Neighbouring slats of a folding table top are chained at their ends. This part is the chain's link, eight per table, 400,000 a year.

It joins two 3.6 mm nylon pins, one in each slat's end cap. With the top flat the pins are 16 mm apart, each 6.5 mm in from its slat's edge, which leaves a 3 mm gap. The pins must not come closer than about that. During folding, a slat's corner has to ride past a leg and forces them 16.9 mm apart; the gap must still never exceed 5 mm.

The link lies in pockets 2.3 mm deep that end 6.5 mm beyond each pin and are open above and below. The slats are 10 mm thick, and the link should not show above or below them when the top is flat. It turns up to 106 degrees each way on either pin, dry, with sand and water about, and it is pulled when the top is shaken open.

Dry running on nylon pins, with damp and grit, suits a moulded PA6 plate. It needs no grease and cannot rust.

The plate is 1.8 mm thick in the 2.3 mm pocket, so it has 0.25 mm free on each face. It is 9.5 mm wide, hidden within the slat's 10 mm, with round ends so that it can turn in the pocket. Its length is 16 + 9.5 = 25.5 mm.

Round eyes would hold the pins at 16 mm and jam the fold. Each eye is therefore oblong, 3.8 mm wide and 0.5 mm longer toward the link's end. With the pins' play they can draw apart to 17.2 mm, past the 16.9 needed, and the gap then opens to 4.2 mm. Toward each other the pins meet the eyes' inner ends and keep the 3 mm gap, less 0.2 mm of play. About 2.3 mm of plastic is left beyond each eye.

The part in CadQuery (millimetres):

```python
"""Link."""

import cadquery as cq

GAP = 3
LINK_W, LINK_T, PIN_INSET = 9.5, 1.8, 6.5
EYE_SLIDE = 0.5  # how far a pin can slide toward its link's end
DRAFT = 0.5
PIN_HOLE = 3.8
LINK_PITCH = GAP + 2 * PIN_INSET

link = cq.Workplane("XY").slot2D(LINK_PITCH + LINK_W, LINK_W).extrude(-LINK_T, taper=DRAFT)

# oblong eyes let two slats draw apart as they fold, so that a slat's corner gets past a leg's ear and flange
eyes = (
    cq.Workplane("XY")
    .rarray(LINK_PITCH + EYE_SLIDE, 1, 2, 1)
    .slot2D(EYE_SLIDE + PIN_HOLE, PIN_HOLE)
    .extrude(-LINK_T)
)

result = link.cut(eyes)
```
